The upper storey of a steel machine cabin is lifted on as a welded section. At each front corner a post carries the roof.

- Height: 920 mm, from the lower storey's top to the roof. The foot only rests there.
- Depth across the side wall: 60, in line with the frame below.
- The side wall's sheet panel begins 140 behind the front face. Whatever lies in front of it must be closed.
- At the top, a 60 mm square tube (4 wall, 3,980 long, from post to post) meets the inner face at the front, and another runs to the rear along the same face, from 60 behind the front.
- Load: about 1 kN of roof, and a sideways push of 500 N at the top while the section is lifted and set down, with no braces.
- Indoors. 48 a year.

One rectangular tube can be both post and wall. A 60 × 140 × 4 section in mild steel S235, sawn square to 920 mm, fills the corner from the front face to the panel, so no filler sheet is needed, and its inner face is wide enough to weld both roof tubes side by side.

It is also stiff enough to stand without a brace. Across its 60 side, the weaker way, it has 0.95 million mm⁴, so 500 N at the top bends it by 500 × 920³ / (3 × 210,000 × 0.95 million) = 0.65 mm. A 60 square tube of the same wall would give twice as much. Stress is low either way. As the foot only rests, the front roof tube holds the post upright and bends with it. With 500 N on each post that adds 500 × 920² × 3,980 / (6 × 210,000 × 0.45 million) = 3.0 mm, at 31 MPa in the tube. So the top moves 3.6 mm in all, which is little for a section that is still being set down.

It has no holes: everything is welded on.

CAD program (build123d, mm):

```python
"""Upper post. The origin is in the middle of the tube: the front face is at y = -70, and the foot at z = -460."""

from build123d import *

X = Vector(1, 0, 0)
Z = Vector(0, 0, 1)
MIDDLE = [(0, 0)]


def on(normal, x=0, y=0, z=0):
    """The plane through a point. Its x is the piece's X (Y on a face that looks along X), reversed on faces that look along +Y or -X, and its y points up on upright faces."""
    return Plane((x, y, z), X if normal.Z else Z.cross(normal), normal)


STOREY = 2685
ROOF = 3605
TUBE = 60
WIDE_TUBE = (TUBE, 140, 4)
UPPER_HEIGHT = ROOF - STOREY


def outline(size, plane=Plane.XY, at=MIDDLE):
    with BuildSketch(plane) as sketch:
        with Locations(*at):
            if not isinstance(size, tuple):
                Circle(size / 2)
            elif len(size) == 2:
                Rectangle(*size)
            else:
                RectangleRounded(*size)
    return sketch.sketch


def boss(size, z0, z1, plane=Plane.XY, at=MIDDLE, taper=0):
    extrude(outline(size, plane.offset(z0), at), z1 - z0, taper=taper)


def recess(size, z0, z1, plane=Plane.XY, at=MIDDLE, taper=0):
    extrude(outline(size, plane.offset(z0), at), z1 - z0, taper=taper, mode=Mode.SUBTRACT)


size = WIDE_TUBE
length = UPPER_HEIGHT
holes = ()

w, h, wall = size
with BuildPart() as bar:
    boss((w, h, 1.5 * wall), -length / 2, length / 2)
    recess((w - 2 * wall, h - 2 * wall, wall / 2), -length / 2, length / 2)
    for side, d, at in holes:
        recess(d, -wall, 0, on(side, side.X * w / 2, side.Y * h / 2), at)

result = bar.part
```
